- A robot stands on a steel plate with a round opening of 240 mm, through which a fitter reaches the cables from below. This part closes the opening.
- It fits against the plate's underside, which is flat. Six M5 threads lie there on a 260 mm circle, evenly spaced.
- Stand rails limit the room to a square of 360 mm about the opening's centre.
- It carries nothing but its own weight and the odd knock. One person must be able to hold it overhead while fixing it.
- It keeps out dirt and hands; it needn't be watertight.
- 100 a year, indoors.

A flat disc is enough, since the plate's underside is flat and nothing rests on the lid. At 280 mm across it overlaps the 240 mm opening by 20 mm all round, and stays 40 mm clear of the rails on each side.

It is laser-cut from 3 mm S235 sheet. That makes π/4 x 280² x 3 x 7.85 x 10⁻⁶ = 1.45 kg, which is easy to hold overhead with one hand while the first screw goes in. A pressed rim would stiffen it, but nothing here asks for that, and it would need a tool.

Six 5.5 mm holes on the 260 mm circle leave 7 mm of metal to the rim. They are evenly spaced, so the lid fits in any of six positions, either way up. Tumbling takes the sharp edge off the rim before painting, as hands hold it there.

The part in build123d (millimetres):

```python
"""Stand lid, drawn from z = 0 up, with the opening's centre at the origin; its face at z = 3 meets the plate's underside.
The heights in STAND_LID_SCREWS count from the top of the plate, which is 25 thick."""

import math
from typing import NamedTuple
from build123d import *

SHEET = 3  # lids, plates and discs
PITCH = {3: 0.5, 4: 0.7, 5: 0.8, 6: 1, 8: 1.25, 10: 1.5, 12: 1.75, 16: 2}
CLEARANCE = {3: 3.4, 4: 4.5, 5: 5.5, 6: 6.6, 8: 9, 10: 11, 12: 13.5, 16: 17.5}
COUNTERBORE = {3: 6.5, 4: 8, 5: 10, 6: 11, 8: 15, 10: 18, 12: 20, 16: 26}
AXES = {"X": Vector(1, 0, 0), "Y": Vector(0, 1, 0), "Z": Vector(0, 0, 1)}


def polar(r, degrees, centre=(0, 0)):
    return centre[0] + r * math.cos(math.radians(degrees)), centre[1] + r * math.sin(math.radians(degrees))


def circle_of(r, count, start=0.0, centre=(0, 0)):
    return [polar(r, start + 360 * k / count, centre) for k in range(count)]


def point(axis, h, at):
    """The point h along an axis; at gives the other two coordinates, in the order x, y, z."""
    return Vector({"X": (h, *at), "Y": (at[0], h, at[1]), "Z": (*at, h)}[axis])


class Hole(NamedTuple):
    """kind: drill, flat (counterbore, spot face), ream or tap. thread: how deep it is tapped. tip: the angle of the drill's point."""
    at: Vector
    way: Vector
    d: float
    depth: float
    kind: str = "drill"
    thread: float = 0
    pitch: float = 0
    tip: float = 140


def hole(axis, at, d, top, floor, kind="drill"):
    return Hole(point(axis, top, at), AXES[axis] * math.copysign(1, floor - top), d, abs(floor - top), kind)


def tapped(at, way, size, thread, through=False, pitch=None):
    pitch = pitch or PITCH[size]
    return Hole(at, way, size, thread if through else thread + 2 * pitch, "tap", thread + 2.5 * pitch * through, pitch)


class Screws(NamedTuple):
    """A set of like screws along one axis: the heads bear at seat, and the thread starts at joint."""
    size: int
    length: int
    axis: str
    seat: float
    joint: float
    points: list
    button: bool = False

    @property
    def way(self):
        return AXES[self.axis] * math.copysign(1, self.joint - self.seat)

    def about(self, u, v):
        return self._replace(points=[(a + u, b + v) for a, b in self.points])

    def clear(self, start=None):
        return [hole(self.axis, at, CLEARANCE[self.size], self.seat if start is None else start, self.joint) for at in self.points]

    def clear_from_behind(self):
        return [hole(self.axis, at, CLEARANCE[self.size], self.joint, self.seat) for at in self.points]

    def sunk(self, top):
        return [hole(self.axis, at, COUNTERBORE[self.size], top, self.seat, "flat") for at in self.points] + self.clear()

    def taps(self, through=0):
        thread = through or self.length - abs(self.joint - self.seat) + 2 * PITCH[self.size]
        return [tapped(point(self.axis, self.joint, at), self.way, self.size, thread, bool(through)) for at in self.points]

    def places(self):
        return [Location(Plane(point(self.axis, self.seat, at), z_dir=-self.way)) for at in self.points]


ORIGIN = (0, 0)
PLATE_THICK = 25
STAND_LID = 280
STAND_LID_SCREWS = Screws(5, 12, "Z", -PLATE_THICK - SHEET, -PLATE_THICK, circle_of(130, 6), True)


def disc(d, at=ORIGIN):
    return Face(Wire.make_circle(d / 2, Plane((*at, 0))))


def less(face, *others):
    return max(face.cut(*others).faces(), key=lambda f: f.area)


def pierced(face, screws):
    return less(face, *(disc(CLEARANCE[screws.size], at) for at in screws.points))


with BuildPart() as lid:
    extrude(pierced(disc(STAND_LID), STAND_LID_SCREWS), SHEET, dir=(0, 0, 1))

result = lid.part
```
